A welding turntable stands on a box-shaped welded frame. This member runs along each long side, once at the bottom and once at the top.

- Fits between two legs of 73 mm square tube whose faces are 934 mm apart, flush with them outside.
- At the top, two cross beams meet its inner face 133.5 mm either side of its middle. Worst load: 6.5 kN down at one and 1.2 kN at the other.
- A sheet cover is held on the top member's upper face, and another on the bottom member's underside, by M5 screws at -261, 0 and +261 mm from the middle. They lie 18 mm in from the outer face on the top member, and 18 mm in from the inner face on the bottom one.
- One part must serve all four places.
- Its ends are closed by welding.
- 160 a year.

The rail is a beam between two legs and also a screw base for sheet. I use the legs' own section, 73 mm square S235 tube with 4.8 mm walls, sawn square to 934 mm, so the faces come flush.

Taken as simply supported, the nearer leg carries (6.5 × 600.5 + 1.2 × 333.5)/934 = 4.6 kN. Times 333.5 mm that is 1.54 kNm. The section's 27 cm³ keep this to 57 MPa.

Three M5 holes are tapped straight into one wall, which gives six threads at 0.8 mm pitch, so no nuts are needed inside a closed tube. They lie 18 mm from the edge, clear of the 6 mm corner radius. They also let gas out while the ends are welded shut. The holes are symmetrical about the middle, so the bottom rails are the same piece turned over.

The model, in CadQuery:

```python
"""Long rail."""

import cadquery as cq

INCH = 25.4
FRAME_L = 1080
TUBE, TUBE_R = 2.875 * INCH, 6
TUBE_WALL = 4.8
LONG_RAIL = FRAME_L - 2 * TUBE
DECK_SCREW, DECK_SCREW_IN, DECK_SCREW_PITCH = 5, 18, 261


def tube(length):
    """The frame's square tube, centred on the origin."""
    bore = TUBE - 2 * TUBE_WALL
    outer = cq.Workplane("XY").box(length, TUBE, TUBE).edges("|X").fillet(TUBE_R)
    inner = cq.Workplane("XY").box(length, bore, bore).edges("|X").fillet(TUBE_R - TUBE_WALL)
    return outer.cut(inner)


LONG_RAIL_HOLES = [(x, DECK_SCREW_IN - TUBE / 2) for x in (-DECK_SCREW_PITCH, 0, DECK_SCREW_PITCH)]

result = (
    tube(LONG_RAIL)
    .copyWorkplane(cq.Workplane("XY", origin=(0, 0, TUBE / 2)))
    .pushPoints(LONG_RAIL_HOLES)
    .hole(DECK_SCREW, 2 * TUBE_WALL)
)
```
